This lever locks a syringe piston to the pipette's carriage. It turns on a 2 × 18 mm pin, our datum; positions are with it shut.
- **Jaws:** one each side, with outer pads 6.8 mm from the middle plane, 16.5 to 18.9 mm below and 2.8 to 5.5 mm behind the pin. Push each in by 0.6 mm and hold it. A crest in front of each pad, 7.1 mm from the middle plane and 2.5 mm behind the pin, keeps the lever shut once its ridge is past. The jaws' front faces are 0.2 mm in front of the pin.
- **Carriage:** cheeks 14.2 mm wide. A pip on each, 7.55 mm out, 5 mm in front of the pin and 1.2 mm below, should hold it open at 63°.
- **Piston head:** 7 mm across, centred 4 mm behind the pin. It enters from the front.
- **Body:** shoulders 9.3 mm from the middle begin 6.3 mm below the pin and end 4.8 mm behind it, with room behind to 10.3 mm. The front slot is 11 mm wide.

Left unlatched, the lever must stop the carriage from rising. 15,000 a year.

The jaws need pressing from both sides at once, so the lever is a fork astride the carriage. Its plates are 1.7 mm thick with 14.6 mm between them, which clears the 14.2 mm cheeks. A half-round ridge inside each plate reaches to 6.2 mm from the middle and pushes its pad in by 0.6 mm.

Blocking the carriage takes one heel on each plate, reaching out to 10.1 mm. Shut, the heels lie just behind the body's shoulders and can pass. A few degrees open, they stand under them with 0.8 mm of overlap a side.

Grooves inside the plates take the carriage's pips at 63°. A bridge joins the plates in front, bevelled underneath for the piston head, with a pad that stands 0.15 mm from the head when shut. The arm is 9 mm wide for the 11 mm slot and ridged for the thumb. PA6 takes knocks. Two mould halves form the sides, and cores form the space between the plates.

The model, in build123d:

```python
"""Locking lever. About its pin, closed."""

from build123d import *

DRAFT = 0.5
PLAY = 0.15
UP = (Align.CENTER, Align.CENTER, Align.MIN)
GRIP = (12.5, 17, 6, 14, 12.5)
LEVER_EYE = 2.3
JAW_HALF = 4.2
RIDGE_Y = -0.6
RIDGE_R = 1.2
PIP_R = 1
PIP_TOP = 7.55
PIP_AT = (-1.2, -5)
HEEL_X, HEEL_R, HEEL_SIZE, HEEL_ANGLE = 10.1, 8.5, (2.6, 1.3), 45
PIVOT_Y = -4
FORK_HALF, FORK_T, FORK_DROP, EYE_R, ARM_W, ARM_DROP = 9, 1.7, 19.3, 3, 9, 10.7
PISTON_D = 7


def block(x, y, z, mode=Mode.ADD):
    """A box between limits; a single number is a width about the axis."""
    spans = [v if isinstance(v, tuple) else (-v / 2, v / 2) for v in (x, y, z)]
    with Locations(tuple(sum(s) / 2 for s in spans)):
        return Box(*(abs(b - a) for a, b in spans), mode=mode)


def fork_room():
    """Between the lever's plates, less their cam ridges, and the hollow under its arm."""
    inner, bridge = FORK_HALF - FORK_T, -JAW_HALF - PIVOT_Y - 0.1
    with BuildPart() as room:
        with BuildSketch(Plane.XY.offset(-ARM_DROP)):
            with Locations((0, bridge)):
                Rectangle(2 * inner, GRIP[3], align=(Align.CENTER, Align.MIN))
        extrude(amount=ARM_DROP - FORK_DROP, taper=-DRAFT)
        with Locations((0, RIDGE_Y - PIVOT_Y, -FORK_DROP)), GridLocations(2 * inner + 0.2, 1, 2, 1):
            Cone(RIDGE_R - 0.03, RIDGE_R + 0.06, FORK_DROP - ARM_DROP, align=UP, mode=Mode.SUBTRACT)
        with BuildSketch(Plane.XY.offset(-ARM_DROP)):
            with Locations((0, -EYE_R - 0.5)):
                Rectangle(2 * inner, GRIP[3], align=(Align.CENTER, Align.MIN))
        extrude(amount=ARM_DROP + EYE_R, taper=-DRAFT)
        # Grooves for the carriage's pips
        with Locations((0, PIP_AT[0], PIP_AT[1] - PIP_R)), GridLocations(2 * (PIP_TOP - PIP_R), 1, 2, 1):
            Cone(PIP_R + 0.02, PIP_R + 0.12, 10, rotation=(0, 0, 90), align=UP)
        # The bridge is bevelled where the piston's head passes under it, and has a pad that steadies the head when shut
        with BuildSketch(Plane.YZ):
            Polygon((bridge, -FORK_DROP), (bridge, 2.8 - FORK_DROP), (bridge - 1.5, -FORK_DROP), align=None)
        extrude(amount=inner, both=True)
        block(5, (bridge - 1, -PISTON_D / 2 - PLAY - PIVOT_Y), (-ARM_DROP - 2.5, -ARM_DROP), Mode.SUBTRACT)
        with BuildPart():
            with BuildSketch(Plane.YZ):
                Polygon((-2.5, -26), (-2.5, -ARM_DROP - 2), (-11, -ARM_DROP - 2), (-14, -14.8), (-17.5, -23), (-17.6, -26), align=None)
            extrude(amount=ARM_W, both=True)
            with BuildSketch(Plane.XY.offset(-26)):
                Rectangle(ARM_W - 3.2, 40)
            extrude(amount=26, taper=1, mode=Mode.INTERSECT)
        block(1.2, (-13, -11), (-FORK_DROP - 1.7, -ARM_DROP), Mode.SUBTRACT)
    return room.part


with BuildPart() as lever:
    with BuildSketch(Plane.YZ):
        with BuildLine():
            Polyline((EYE_R, 0), (7.9, -5.5), (7.9, 4 - FORK_DROP))
            RadiusArc((7.9, 4 - FORK_DROP), (3.9, -FORK_DROP), 4)
            Polyline((3.9, -FORK_DROP), (-EYE_R, -FORK_DROP), (-EYE_R, 0))
            ThreePointArc((-EYE_R, 0), (0, EYE_R), (EYE_R, 0))
        make_face()
    extrude(amount=FORK_HALF, both=True, taper=DRAFT)
    # Heels: unlatched, they stand under the body's shoulders and block the carriage
    with BuildSketch(Plane.YZ), Locations(Rot(0, 0, HEEL_ANGLE) * Pos(0, -HEEL_R)):
        RectangleRounded(*HEEL_SIZE, 0.2, align=(Align.CENTER, Align.MAX))
    extrude(amount=HEEL_X, both=True)
    with BuildPart() as arm:
        with BuildSketch(Plane.YZ):
            with BuildLine():
                Polyline((-26, -28), (-26.2, -30.3), (-24.5, -32), (-12.3, 0.2 - FORK_DROP), (-1, 0.2 - FORK_DROP), (-1, -ARM_DROP), (-10.5, -ARM_DROP))
                knee = JernArc((-10.5, -ARM_DROP), (-1, 0), 6, 70)
                thumb = TangentArc(knee @ 1, (-26, -28), tangent=knee % 1)
            make_face()
        extrude(amount=ARM_W / 2)
        draft(arm.faces().filter_by(Axis.X, reverse=True), Plane.YZ, DRAFT)
        chamfer(arm.edges().group_by(Axis.X)[-1], 0.4)
        mirror(about=Plane.YZ)
    with Locations(*[(0, p.X, p.Y) for i in range(7) for p in [thumb @ (0.08 + 0.11 * i)]]):
        Cylinder(0.45, ARM_W - 2.5, rotation=(0, 90, 0))
    block(1.2, (-13, -11), (-FORK_DROP - 1.7, 1 - FORK_DROP))
    add(fork_room(), mode=Mode.SUBTRACT)
    Cylinder(LEVER_EYE / 2, 2 * FORK_HALF, rotation=(0, 90, 0), mode=Mode.SUBTRACT)

result = lever.part
```
